On the left of a window robot's waist, this pod holds an ultrasonic atomiser and lets it spray on the glass.

Datum: the robot's centre at the glass. x runs toward its upper end, y to the right as seen through the glass, z away from the glass.
- Two turning pads, 140 mm across, at x = ±69, y = 0.
- Base plate: underside at z = 22, which the pod must continue flush; seat at z = 24, and at z = 23 in a shallower recess on the inner side, which reaches x = -26.7 and y = -32.3 and which the pod must fill too; hole of 20.2 mm through it at y = -50.2. Pilot holes for 2.6 mm screws at (13.7, -43) and (-16, -50.5).
- Atomiser in a rubber seat of 15.8 mm diameter: front centre at y = -51.3, z = 19.4, spraying 35° outward. Its two leads leave toward -x.
- A plug behind it, 16.7 mm in diameter, with a flange of 19.6 mm that lands at z = 29.

Drips must run off toward -x. Water and mild detergent. 50,000 a year.

The pod fills the notch between the pads. Its barrel has 11.9 mm radius and clears them by 3 mm. The front face leans 20° outward and its lowest edge stays 12.5 mm off the glass.

Inside, a stop tilted at 35° carries the rubber seat, with an 8 mm opening for the spray. From there a funnel widens to 12.4 mm, offset outward, so that the spray passes freely. A tapering groove leads drips from the funnel toward the lower end.

From behind, a pocket of 16.8 mm takes seat, atomiser and plug. Its wall is about 1.4 mm thick at the mouth, and a slot on the -x side lets the leads out. A flush plate, 2 mm thick at the barrel and at both countersunk ears, lies in the base; its inner part is 1 mm thick.

ABS stands water and mild detergent and can be welded to a plug of the same plastic. The mould's halves meet in the plane of the tilted stop, so the pod needs no slide.

CAD program (FreeCAD, mm):

```python
"""Left nozzle pod."""

import math
import FreeCAD as App
import Part
from FreeCAD import Vector

DRAFT = 1
WALL = 2
BASE_Z = 22  # underside
FLOOR_Z = BASE_Z + WALL
POD_Y, POD_R, POD_TIP_Z, POD_FACE_Z, POD_TILT = 49.4, 12, 12.5, 15.1, 20
POD_SCREWS, POD_EAR_R = [(13.7, 43), (-16, 50.5)], 4.3
POD_TAIL, POD_TAIL_T = [(0, 46.5), (-26.5, 46.5), (-26.5, 32.5), (8, 32.5), (16.4, 39.8)], 1  # thin inner part of the pod's flush plate
NOZZLE_Y, NOZZLE_Z, NOZZLE_TILT, NOZZLE_D = 51.3, 19.4, 35, 8
FUNNEL_D, FUNNEL_OUT = 12.4, 3.8  # the funnel's mouth, and how far outward it lies on the pod's face
SEAT_D = 15.8
POCKET_Y, POCKET_D, POCKET_TOP_Z, LEADS_Y = 50.2, 16.6, 29, 50.8
X_AXIS, Y_AXIS, Z_AXIS = Vector(1, 0, 0), Vector(0, 1, 0), Vector(0, 0, 1)


def slope(degrees):
    return math.tan(math.radians(degrees))


def round_feature(x, y, d, z0, z1, draft=DRAFT):
    """A boss or hole of diameter d at z0, which narrows toward z1 by the draft."""
    height = abs(z1 - z0)
    cone = Part.makeCone(d / 2, d / 2 - height * slope(draft), height)
    if z1 < z0:
        cone.rotate(Vector(0, 0, 0), X_AXIS, 180)
    cone.translate(Vector(x, y, z0))
    return cone


def keep_above(shape, plane):
    """The part of a shape on the side to which the plane's Z points."""
    half_space = Part.makeBox(200, 200, 100, Vector(-100, -100, 0))
    return shape.common(half_space.transformed(plane.toMatrix())).removeSplitter()


def oblong(x0, x1, y0, y1, z):
    return Part.makePolygon([Vector(x0, y0, z), Vector(x1, y0, z), Vector(x1, y1, z), Vector(x0, y1, z), Vector(x0, y0, z)])


def circle(d, plane):
    return Part.Wire([Part.makeCircle(d / 2)]).transformed(plane.toMatrix())


def pod_ear(side, x, y):
    """A strip from the barrel's middle to a round end about a screw."""
    a = Vector(0, side * POD_Y, BASE_Z)
    b = Vector(x, y, BASE_Z)
    length = (b - a).Length
    along = (b - a) * (POD_EAR_R / length)
    across = Vector(-along.y, along.x, 0)
    wire = Part.Wire([
        Part.LineSegment(a - across, b - across).toShape(),
        Part.Arc(b - across, b + along, b + across).toShape(),
        Part.LineSegment(b + across, a + across).toShape(),
        Part.LineSegment(a + across, a - across).toShape(),
    ])
    return Part.Face(wire).extrude(Vector(0, 0, WALL))


def pod_tail(side):
    points = [Vector(x, side * y, BASE_Z) for x, y in POD_TAIL]
    return Part.Face(Part.makePolygon(points + points[:1])).extrude(Vector(0, 0, POD_TAIL_T))


def nozzle_plane(side):
    """The front of the nozzle's seat; its Z points into the robot."""
    return App.Placement(Vector(0, side * NOZZLE_Y, NOZZLE_Z), App.Rotation(X_AXIS, side * NOZZLE_TILT))


def seat_stop(side, play):
    """The wall at the low side of the pod's pocket, on which the seat's rim rests."""
    return nozzle_plane(side) * App.Placement(Vector(0, -side * (SEAT_D / 2 + play), 0), App.Rotation(X_AXIS, -side * 90))


side = -1

screws = [(x, side * y) for x, y in POD_SCREWS]
face = App.Placement(Vector(0, side * POD_Y, POD_FACE_Z), App.Rotation(X_AXIS, side * POD_TILT))

pocket = round_feature(0, side * POCKET_Y, POCKET_D + 0.2, POCKET_TOP_Z, POD_TIP_Z, draft=0.6)
pocket = keep_above(pocket, nozzle_plane(side))
pocket = keep_above(pocket, seat_stop(side, 0.05))

part = round_feature(0, side * POD_Y, 2 * POD_R - 0.2, BASE_Z, POD_TIP_Z)
part = keep_above(part, face)
part = part.makeFillet(1, [e for e in part.Edges if not isinstance(e.Curve, Part.Line) and e.BoundBox.ZMax < BASE_Z - 1])

# The thick part of the flush plate: the barrel, and an ear for each screw
plate = Part.makeCylinder(POD_R, WALL, Vector(0, side * POD_Y, BASE_Z))
plate = plate.multiFuse([pod_ear(side, x, y) for x, y in screws]).removeSplitter()
part = part.fuse(plate).removeSplitter()
part = part.fuse(pod_tail(side)).removeSplitter()
part = part.fuse(round_feature(0, side * POCKET_Y, POCKET_D + 3.2, FLOOR_Z, POCKET_TOP_Z)).removeSplitter()
part = part.cut(pocket).removeSplitter()

mouth = face * App.Placement(Vector(0, side * FUNNEL_OUT, -0.3), App.Rotation())
funnel = Part.makeLoft([circle(NOZZLE_D, nozzle_plane(side)), circle(FUNNEL_D, mouth)], True, False)
part = part.cut(funnel).removeSplitter()

# way for the atomiser's leads
x0, x1 = -POCKET_D / 2 - 2, -POCKET_D / 2 + 1
y0, y1 = side * LEADS_Y - 1.4, side * LEADS_Y + 1.4
leads_z = NOZZLE_Z - 0.3
inset = (POCKET_TOP_Z - leads_z) * slope(DRAFT)
leads = Part.makeLoft([
    oblong(x0, x1, y0, y1, POCKET_TOP_Z),
    oblong(x0 + inset, x1 - inset, y0 + inset, y1 - inset, leads_z),
], True, True)
part = part.cut(leads).removeSplitter()

# A groove drains drips from the funnel toward the robot's lower end
groove_place = face * App.Placement(Vector(0, side * 2.8, -0.4), App.Rotation(Z_AXIS, side * 150) * App.Rotation(Y_AXIS, 90))
groove = Part.makeCone(3.4, 1, 12.5).transformed(groove_place.toMatrix())
part = part.cut(groove).removeSplitter()

for x, y in screws:
    part = part.cut(Part.makeCylinder(1.4, WALL, Vector(x, y, BASE_Z)))
    part = part.cut(Part.makeCone(2.6, 1.4, 2.6 - 1.4, Vector(x, y, BASE_Z)))

result = part.removeSplitter()
Part.show(result)
```
